- One of two bars under the cargo floor of a reentry vehicle. Each also backs up a post that holds a second spacecraft module behind the base.
- Datum: the rear end, which butts against a 10 mm base plate.
- Welded frames, 8 mm thick, start at 200, 420, 720, 1020 and 1380 mm. The bar ends flush with the last one's front.
- Three floor trays lie on top, held by M6 screws from above at 447, 697, 749, 999, 1051 and 1301 mm.
- The post's M10 stud comes through the base plate on the bar's axis and reaches 18 mm into it.
- From 1028 to 1380 mm a web is welded underneath. Under the screws at 1051 and 1301 mm it has half-round notches of 12 mm radius, which keep the weld off the threads and let the drill and the tap come out.
- Load per bar: 5.5 kN down, spread over 884 mm of floor; 6.6 kN along it at launch.
- 24 needed a year.

A straight bar with a few threads should stay a bar: drawn aluminium 6061-T6 flat, 20 × 30 mm, sawn to 1,388 mm. It stands on edge, because the load comes from above.

The longest stretch without a web is 292 mm between frames. With 5,500 / 884 = 6.2 N/mm, bending is 6.2 × 292² / 8 = 66 N·m. At a screw hole 14 mm of the width is left: 14 × 30² / 6 = 2,100 mm³, so 31 MPa. That leaves room for metal that the welds have softened.

The six M6 holes go right through, so taps clear their chips. The rear end has an M10 thread 26 mm deep, 8 mm more than the stud reaches. All threads are cut after welding, when the frames have stopped moving and a jig can place them true to the trays.

CAD program (build123d, mm):

```python
"""Lower longeron."""

from build123d import *

SIDES = (1, -1)  # front and rear screw of a tray
AFT_X, AFT_T, FRAME_T = 170, 10, 8
LATCH_FRAME_X = 1200
FRONT_X = 1560
LONGERON = (20, 30)
TRAY_X = (752, 1054, 1356)
TRAY_BOLT_PITCH = 250
BOTTOM = (Align.CENTER, Align.CENTER, Align.MIN)
BAR_START = AFT_X + AFT_T
KEEL_BAR_L, DECK_BAR_L = (x + FRAME_T - BAR_START for x in (FRONT_X, LATCH_FRAME_X))
TRAY_BOLTS_X = [x + s * TRAY_BOLT_PITCH / 2 for x in TRAY_X for s in SIDES]
POST_TAP = 26
length = KEEL_BAR_L
bolts_x = TRAY_BOLTS_X

with BuildPart() as bar:
    Box(length, *LONGERON, align=(Align.MIN, Align.CENTER, Align.CENTER))
    for x in bolts_x:
        with Locations((x - BAR_START, 0)):
            Cylinder(3, LONGERON[1], mode=Mode.SUBTRACT)
    with Locations(Plane.YZ):
        Cylinder(5, POST_TAP, align=BOTTOM, mode=Mode.SUBTRACT)

result = bar.part
```
